The back of a prosthetic hand needs a cover against knocks and rain, 300 a year; the fingers' loads pass through a chassis below it. From the wrist's centre, x toward the fingers, y toward the little finger, z out of the back: knuckle axes lie at (97, −30.5, −1.5), (100, −10, 0), (97, 10.5, −1.5) and (89, 31, −5.5) mm. Over each, 9.74 mm higher, stands a fixed domed drive lid 11.4 mm wide, with a 12 mm motor reaching 51 mm behind the axis. The third drive is fanned 1° and the fourth 4°, their fronts toward the little finger's side. Below each lid a finger's root, 15.2 mm wide, turns about the axis. The cover meets the palm's cover at z 0 by the wrist, falling to −3 from x 25. It sits on a 42 mm wrist plug with radial M2 threads at x 4.5, ±25° from the top, and on the chassis at (76, −20) and (76, 19.5), z −1.5, where M2 screws come from below. At the plug's rear a lip and a washer, 44 mm wide, reach from x 0 to 2; behind x 0 stands a fixed ring, against which the hand turns. On the index finger's side the thumb turns in an opening of the palm's cover, which reaches up to z −1.5 from x 18 to 49. A motor board lies under the back, its top at z 17.5 and its screw heads at 19.5. A lamp of 22 × 10.5 mm, long side across, shows at (16, 0.5, 25.2), tilted 5°. Width may reach 95 mm.

A light cover with a sculpted skin, wanted 300 times a year, suits a simple mould: PC-ABS for knocks, 1.5 mm walls, painted. The whole shape is drawn so that the mould opens straight, without slides.

That rule settles the details. The shell ends at the hand's widest line, but for a notch 1.4 mm high over the thumb, and most of its upright faces have 1° of draft or more. The two wrist screws come in at a slant, so each has a well that runs along the mould's pull down to a slanted seat. The lamp's opening has its walls drafted to the pull, not to the lamp's own tilt.

At the front, each knuckle has a rounded lobe, cut out in an arch that clears the drive's lid by 0.4 mm. The core forms these arches from below. A local relief clears the outermost motor by 0.2 mm.

Two hollow bosses stand on the chassis and hold M2 inserts for the screws from below. They are cored deep, up to the skin, but where they meet it their walls are still 1.8 to 1.9 mm thick. A skin of 1.5 mm bears about 0.9 mm without a sink mark, so a shallow dip will show above each boss, and must be filled and rubbed flat before painting.

The shell sheds rain but doesn't keep it out: the seam stands open by 0.2 mm, the arches by 0.4 mm and the mouths below them by 1 mm on each side of a finger. Lower down the mouths run together, and about 5 mm stands open between two fingers. The fingers need these mouths to turn in, so closing the seam alone wouldn't keep the inside dry, and what lies there must bear water. The motor board's designer is asked for an acrylic conformal coating on both faces, 0.05 to 0.1 mm thick, and for dielectric grease in the sockets, whose contacts the coating must leave bare. The drives' designer is asked for the same coating on the motors' encoders, over the joints of their leads but clear of the turning magnets. At its thickest it leaves the outermost motor 0.1 mm of its 0.2 mm to this shell. Until both are done, the hand mustn't be worn in rain.

The model, in CadQuery:

```python
"""Back shell."""

import math
import cadquery as cq

FINGERS = {"index": (97, -30.5, -1.5, 0), "middle": (100, -10, 0, 0),
           "ring": (97, 10.5, -1.5, 1), "little": (89, 31, -5.5, 4)}  # x, y, z, fan
HAND_ROWS = ((0, -25, 25, -25, 24.5, 2, 2, 0, 0), (7, -29, 32, -26, 24.5, 2.2, 2.3, -0.5, 0), (15, -33, 38, -27, 25, 2.5, 2.6, -1.5, 0.5),
             (25, -36, 40.5, -27.5, 26, 2.8, 3, -3, 2), (36, -38, 41, -27, 26.5, 3, 3.1, -3, 3), (50, -39, 41, -24, 26, 3.1, 3.1, -3, 3),
             (70, -40, 41, -19, 23.5, 3.3, 3.2, -3, 3), (88, -40.5, 41.5, -16, 20, 4, 3.5, -3, 4.5), (110, -40.5, 41.5, -15, 16.5, 4.6, 3.5, -3, 5.5))
FALL_FROM = -15  # the last column is the fall of the back from this y to the little finger
SHIELD_X, SHIELD_Y, SHIELD_HALF, SHIELD_R, SHIELD_RISE, SHIELD_BLEND, SHIELD_END, SHIELD_FADE = 23, 1, 29, 20, 1.4, 4, 90, 45
CREASE_X, CREASE_Y, CREASE_HALF, CREASE_RISE, CREASE_FADE = (8, 98), 35.5, 5.5, 2.4, 20  # the shoulder line from the wrist to the little finger's knuckle
SCOOP_DEPTH, SCOOP_START, SCOOP_LENGTH, LOBE_BLEND = 8, 19, 20, 1.5
SHELL_WALL, REAR_WALL, SHELL_FRONT, PALM_FRONT, KNUCKLE_GAP = 1.5, (0.6, 1.85), 4.6, -9, (5, 15, 4)  # the fronts are measured from the knuckle axes, before the draft
SEAM, SEAM_GAP = ((-20, 0), (3, 0), (25, -3), (130, -3)), 0.2  # the shells and their moulds part along the hand's widest line
DRAFT, LOBE_DRAFT, SHELL_REACH, WELL_D, BOSS_CORES = 1, -3, 30, 4.7, (22, 19.8)
LAMP_SLOPE = 5
LAMP = cq.Plane(origin=(16, 0.5, 25.2), xDir=(math.cos(math.radians(LAMP_SLOPE)), 0, math.sin(math.radians(LAMP_SLOPE))),
                normal=(-math.sin(math.radians(LAMP_SLOPE)), 0, math.cos(math.radians(LAMP_SLOPE))))
LAMP_SIZE = (22, 10.5)
LAMP_SEAT = 3
THUMB_ROWS = ((8, -11, 12, -7.3, 20, 2.6, 2.6, 6), (26, -10.3, 10.7, -7.3, 19.3, 2.5, 2.6, 6), (50, -9, 9, -4.5, 18.4, 2.3, 2.3, 7),
              (62, -8, 8, -6, 14, 2.1, 2.2, 4), (80, -5.5, 5.5, -9, 2, 2.1, 2.1, -3.5))
MODULE = 0.6
TEETH = 20
SHIFT = 0.4
WORM_D = 7
WHEEL_R = MODULE * TEETH / 2
WORM_Z = WHEEL_R + SHIFT * MODULE + WORM_D / 2
MOTOR_D = 12
MOTOR_LENGTH = 40
MOTOR_FACE = -11
LID_R = 5.7
LID_SKIRT = 6
FORK_HALF = 7.6
SWING_AT = (30, -18, -13.5)
SWING_OPEN = 3
BEND_AT = (21, 11)
BEND_OPEN = 46
THENAR_GAP = 0.5
CHEEK_R = 7.5
DRUM_ENDS = (-11, 17)
OPENING_Y, OPENING_TOP, OPENING_R, WEB_BEND, WEB_R = -5.8, -1.5, 3, 30, 9  # beside the palm the thumb bends so far, into a hollow of the palm shell
SWING = cq.Location(SWING_AT, (0, 0, 1), -90)
CARRIER = SWING * cq.Location((0, 0, 0), (0, 1, 0), SWING_OPEN)
THUMB = CARRIER * cq.Location((*BEND_AT, 0), (0, 0, 1), 90 - BEND_OPEN) * cq.Location((0, 0, 0), (1, 0, 0), 90)
KNUCKLES = {name: cq.Location((x, y, z), (0, 0, 1), fan) for name, (x, y, z, fan) in FINGERS.items()}
FLANGE_X = 8
PLATE_TOP = -1.5
SHELL_BOSSES = ((76, -20), (76, 19.5))
SHELL_SCREW_X, SHELL_SCREW_R, SHELL_SCREW_CLOCKS = 4.5, 22.3, (-25, 25)
PLUG_D = 42
THRUST_D, THRUST_THICK, THRUST_PLAY, PLUG_LIP = 44, 1, 0.05, 1  # the wrist plug's lip and the washer behind it
PLUG_GAP = THRUST_THICK + THRUST_PLAY


def lead_rise(length, slope):
    return length * math.tan(math.radians(slope))


def radial(clock, x, r):
    """A place on the arm's round, z outward; clock runs from the back of the hand toward the little finger."""
    s, c = math.sin(math.radians(clock)), math.cos(math.radians(clock))
    return cq.Plane(origin=(x, r * s, r * c), xDir=(1, 0, 0), normal=(0, s, c))


def smooth(t):
    t = min(max(t, 0), 1)
    return t * t * (3 - 2 * t)


def row_at(rows, x):
    """The row at x, on curves that pass through the given rows and never overshoot them."""
    rates = [[(v - u) / (b[0] - a[0]) for u, v in zip(a, b)] for a, b in zip(rows, rows[1:])]
    slopes = [rates[0], *([2 * p * q / (p + q) if p * q > 0 else 0 for p, q in zip(a, b)] for a, b in zip(rates, rates[1:])), rates[-1]]
    k = min(max(sum(r[0] <= x for r in rows) - 1, 0), len(rows) - 2)
    h = rows[k + 1][0] - rows[k][0]
    t = (x - rows[k][0]) / h
    return [(1 + 2 * t) * (1 - t) ** 2 * a + t * (1 - t) ** 2 * h * p + t * t * (3 - 2 * t) * b + t * t * (t - 1) * h * q
            for a, b, p, q in zip(rows[k], rows[k + 1], slopes[k], slopes[k + 1])]


def arch(row, side, count):
    """Evenly spaced points on the upper (1) or lower (-1) half of a row's section, anticlockwise about X."""
    x, y0, y1, z0, z1, above, below, mid = row[:8]
    high, power = (z1 - mid, 2 / above) if side > 0 else (z0 - mid, 2 / below)
    turns = [math.pi * smooth(k / 100) / 2 for k in range(101)]
    quarter = [(math.cos(t) ** power if k < 100 else 0, math.sin(t) ** power) for k, t in enumerate(turns)]
    fine = [((y0 + y1 + side * (y1 - y0) * c) / 2, mid + high * s) for c, s in quarter + [(-c, s) for c, s in quarter[-2::-1]]]
    run = [0]
    for a, b in zip(fine, fine[1:]):
        run.append(run[-1] + math.dist(a, b))
    points, i = [], 0
    for k in range(count):
        s = run[-1] * k / count
        while run[i + 1] <= s:
            i += 1
        t = (s - run[i]) / (run[i + 1] - run[i])
        points.append(cq.Vector(x, *(a + (b - a) * t for a, b in zip(fine[i], fine[i + 1]))))
    return points


def hoop(ring):
    return cq.Wire.assembleEdges([cq.Edge.makeSpline(ring, periodic=True, parameters=list(range(len(ring) + 1)))])


def through(rings):
    """A smooth solid through closed rings of points."""
    return cq.Solid.makeLoft([hoop(ring) for ring in rings])


def back_height(p, row):
    """The back of the hand: it falls toward the little finger, carries a raised shield and a crease, and is scooped out between the knuckles."""
    mid, fall = row[7], row[8]
    z = p.z - fall * (max(p.y - FALL_FROM, 0) / (FINGERS["little"][1] - FALL_FROM)) ** 2 * (p.z - mid) / (row[4] - mid)
    ahead, across = max(SHIELD_X + SHIELD_R - p.x, 0), max(abs(p.y - SHIELD_Y) - SHIELD_HALF + SHIELD_R, 0)
    z += SHIELD_RISE * smooth((SHIELD_R - math.hypot(ahead, across)) / SHIELD_BLEND + 0.5) * smooth((SHIELD_END - p.x) / SHIELD_FADE)
    z += CREASE_RISE * max(1 - abs(p.y - CREASE_Y) / CREASE_HALF, 0) * smooth((p.x - CREASE_X[0]) / CREASE_FADE) * smooth((CREASE_X[1] - p.x) / CREASE_FADE)
    fingers = list(FINGERS.values())
    for (ax, ay, *_), (bx, by, *_) in zip(fingers, fingers[1:]):
        if ay < p.y < by:
            z -= SCOOP_DEPTH * smooth((p.x - (ax + bx) / 2 + SCOOP_START) / SCOOP_LENGTH) * math.sin(math.pi * (p.y - ay) / (by - ay)) ** 3.5
    return cq.Vector(p.x, p.y, z)


def skin_ring(x):
    row = row_at(HAND_ROWS, x)
    ring = arch(row, -1, 36) + [back_height(p, row) for p in arch(row, 1, 56)]
    return ring[24:] + ring[:24]


def skin(wall=0.0):
    """The hand's skin, or the room inside a wall of it; both run past the shells' ends."""
    rings = []
    for x in range(-1 - bool(wall), HAND_ROWS[-1][0], 3):
        ring, before, after = skin_ring(x), skin_ring(x - 0.5), skin_ring(x + 0.5)
        normals = [(ring[(k + 1) % len(ring)] - ring[k - 1]).cross(after[k] - before[k]).normalized() for k in range(len(ring))]
        rings.append([p - cq.Vector(0, n.y, n.z) * (wall / (n.y ** 2 + n.z ** 2)) for p, n in zip(ring, normals)])
    return through(rings)


def span(x0, x1, y0, y1, r=0):
    outline = cq.Sketch().push([((x0 + x1) / 2, (y0 + y1) / 2)]).rect(x1 - x0, y1 - y0).reset()
    return outline.vertices().fillet(r).reset() if r else outline


def cone(x, y, z, r0, r1, height):
    return cq.Solid.makeCone(r0, r1, height, cq.Vector(x, y, z), cq.Vector(0, 0, 1))


def thumb_opening():
    (x, y, _), (rear, front), gap = SWING_AT, DRUM_ENDS, THENAR_GAP - 0.1
    height, r = SHELL_REACH + OPENING_TOP, CHEEK_R + gap
    return (
        cq.Workplane("XY", origin=(0, 0, -SHELL_REACH))
        .placeSketch(span(x + rear - gap, x + front + gap, -60, OPENING_Y, OPENING_R))
        .extrude(height, taper=-DRAFT)
        .union(cone(x + BEND_AT[1], y - BEND_AT[0], -SHELL_REACH, r, r + lead_rise(height, DRAFT), height))
    )


def thumb_hollow():
    """Where the thumb lies when it is bent beside the palm."""
    _, y0, y1, z0, z1, *_ = THUMB_ROWS[0]
    hollow = (
        cq.Workplane("YZ", origin=(-2, 0, 0))
        .placeSketch(span(y0 - SHELL_REACH, y1 + THENAR_GAP, z0 - THENAR_GAP, z1, WEB_R + THENAR_GAP))
        .extrude(36)
    )
    return cq.Workplane(obj=hollow.val().moved(THUMB * cq.Location((0, 0, 0), (0, 1, 0), WEB_BEND)))


def shell_plan(wall, blend):
    """The hand seen from above: it ends in a rounded lobe at each knuckle."""
    fingers = list(FINGERS.values())
    floor = cq.Plane(origin=(0, 0, -40))
    plan = cq.Workplane(floor).placeSketch(span(-5, 84, -50, 50)).extrude(80)
    for name, (x, y, *_) in FINGERS.items():
        lobe = span(70, x + SHELL_FRONT - wall, y - 11 - 2 * (name == "index"), y + 11 + 2 * (name == "little") - 0.8 * wall * (name == "ring"), 6)
        plan = plan.union(cq.Workplane(floor).placeSketch(lobe).extrude(80))
    for (ax, ay, *_), (bx, by, *_) in zip(fingers, fingers[1:]):
        notch = cq.selectors.NearestToPointSelector((min(ax, bx), (ay + by) / 2, 0))
        plan = plan.edges("|Z").edges(notch).fillet(blend)
    return plan.rotate((0, 0, 0), (0, 1, 0), LOBE_DRAFT)


def behind(x):
    """All that lies behind a face of the shells' rear wall."""
    lean = lead_rise(SHELL_REACH, DRAFT)
    return (
        cq.Workplane("XZ", origin=(0, 60, 0))
        .polyline([(-10, -SHELL_REACH), (x + lean, -SHELL_REACH), (x, 0), (x + lean, SHELL_REACH), (-10, SHELL_REACH)])
        .close()
        .extrude(120)
    )


def drafted(y0, y1, top, r=0):
    """A section that widens downward from its top."""
    lean, foot = lead_rise(2 * SHELL_REACH, DRAFT), top - 2 * SHELL_REACH
    section = cq.Face.makeFromWires(cq.Wire.makePolygon(
        [cq.Vector(y0 - lean, foot, 0), cq.Vector(y1 + lean, foot, 0), cq.Vector(y1, top, 0), cq.Vector(y0, top, 0)], close=True))
    return section.fillet2D(r, [v for v in section.Vertices() if v.Y > top - 1]) if r else section


def half_space():
    """All that lies above the seam."""
    line = [(x, z + SEAM_GAP / 2) for x, z in SEAM]
    return (
        cq.Workplane("XZ", origin=(0, 60, 0))
        .polyline([*line, (SEAM[-1][0], 50), (SEAM[0][0], 50)])
        .close()
        .extrude(120)
    )


def screw_well(clock):
    """It runs along the mould's pull down to the slanted seat of a screw, and leans out where the screw comes in."""
    seat = radial(clock, SHELL_SCREW_X, SHELL_SCREW_R)
    middle = radial(clock, SHELL_SCREW_X, SHELL_SCREW_R + 1).origin.toTuple()
    return (
        cq.Workplane("XY", origin=middle)
        .cylinder(10, WELL_D / 2)
        .intersect(cq.Workplane(seat).box(20, 20, 20, centered=(True, True, False)))
        .union(cq.Workplane(seat).circle(4.1 / 2).extrude(6))
    )


def shell_form():
    """The hand's outside, rounded over along its knuckles, with the seats of its screws."""
    form = shell_plan(0, LOBE_BLEND).intersect(cq.Workplane(obj=skin()))
    outside = max(form.faces().vals(), key=lambda face: face.Area())
    form = form.newObject([e for e in outside.Edges() if 80 < e.Center().x < 120]).fillet(LOBE_BLEND)
    form = form.cut(behind(REAR_WALL[0])).cut(thumb_hollow())
    for clock in SHELL_SCREW_CLOCKS:
        form = form.cut(screw_well(clock))
    return form


def shell_room():
    """The hand's inside, with the openings for the wrist, the thumb, the light ring and the screws."""
    room = shell_plan(SHELL_WALL, SHELL_WALL / 2).cut(behind(REAR_WALL[1]))
    for clock in SHELL_SCREW_CLOCKS:  # bosses that sit on the wrist plug
        x, y, z = radial(clock, SHELL_SCREW_X, SHELL_SCREW_R + 1).origin.toTuple()
        room = room.cut(cone(x, y, z - 6, WELL_D / 2 + 1, WELL_D / 2 + 1 + lead_rise(12, DRAFT), 12))
    lamp_wall = (
        cq.Workplane(LAMP)
        .workplane(offset=-LAMP_SEAT)
        .slot2D(LAMP_SIZE[0] + 2 * SHELL_WALL, LAMP_SIZE[1] + 2 * SHELL_WALL, 90)
        .extrude(8, taper=-LAMP_SLOPE - DRAFT)
    )
    room = room.cut(lamp_wall)
    for x, y in SHELL_BOSSES:
        room = room.cut(cone(x, y, PLATE_TOP, 2.9, 2.9 + lead_rise(SHELL_REACH, 0.6 * DRAFT), SHELL_REACH))
    room = room.intersect(cq.Workplane(obj=skin(SHELL_WALL)))

    room = room.union(cq.Workplane("YZ").circle(PLUG_D / 2 + 0.1).extrude(FLANGE_X + 1))
    room = room.union(cq.Workplane("YZ").circle(THRUST_D / 2 + 0.2).extrude(PLUG_GAP + PLUG_LIP + 0.3))
    room = room.union(thumb_opening())
    # relief for the outermost motor
    (x, y, z, _), length = FINGERS["index"], MOTOR_LENGTH + 0.5
    room = room.union(cq.Workplane("YZ", origin=(x + MOTOR_FACE - length, y, z + WORM_Z)).circle(MOTOR_D / 2 + 0.2).extrude(length))
    more = lead_rise(2 * LAMP_SEAT, LAMP_SLOPE + DRAFT)
    lamp_opening = (
        cq.Workplane(LAMP)
        .workplane(offset=1 - 2 * LAMP_SEAT)
        .slot2D(LAMP_SIZE[0] + 2 * more, LAMP_SIZE[1] + 2 * more, 90)
        .extrude(2 * LAMP_SEAT, taper=LAMP_SLOPE + DRAFT)
    )
    room = room.union(lamp_opening)
    for clock in SHELL_SCREW_CLOCKS:
        middle = radial(clock, SHELL_SCREW_X, SHELL_SCREW_R - 0.6).origin.toTuple()
        room = room.union(cq.Workplane("XY", origin=middle).cylinder(5, 2.7 / 2))
    for (x, y), depth in zip(SHELL_BOSSES, BOSS_CORES):
        room = room.union(cq.Workplane("XY", origin=(x, y, PLATE_TOP)).cylinder(9, 3 / 2))  # for M2 inserts
        room = room.union(cone(x, y, PLATE_TOP, 2.9 / 2, 2.9 / 2 - lead_rise(depth, DRAFT / 2), depth))
    return room


def finger_ways():
    """Room for each knuckle's lid, for its finger's fork, and the gap to the next knuckle."""
    lean = math.radians(DRAFT)
    front = cq.Location(cq.Plane(origin=(PALM_FRONT, 0, 0), xDir=(0, 1, 0), normal=(math.cos(lean), 0, -math.sin(lean))))
    ways = cq.Workplane("XY")
    for name, knuckle in KNUCKLES.items():
        sections = [drafted(-LID_R - 0.4, LID_R + 0.4, WORM_Z + LID_R + 0.4, LID_R + 0.3),
                    drafted(-FORK_HALF - 1, FORK_HALF + 1, LID_SKIRT + 0.3, 1)]
        if name != "little":
            sections.append(drafted(*KNUCKLE_GAP))
        for section in sections:
            way = cq.Solid.extrudeLinear(section.moved(front), cq.Vector(20, 0, 0))
            ways = ways.union(cq.Workplane(obj=way.moved(knuckle)))
    return ways


result = shell_form().cut(finger_ways()).cut(shell_room()).intersect(half_space())
```
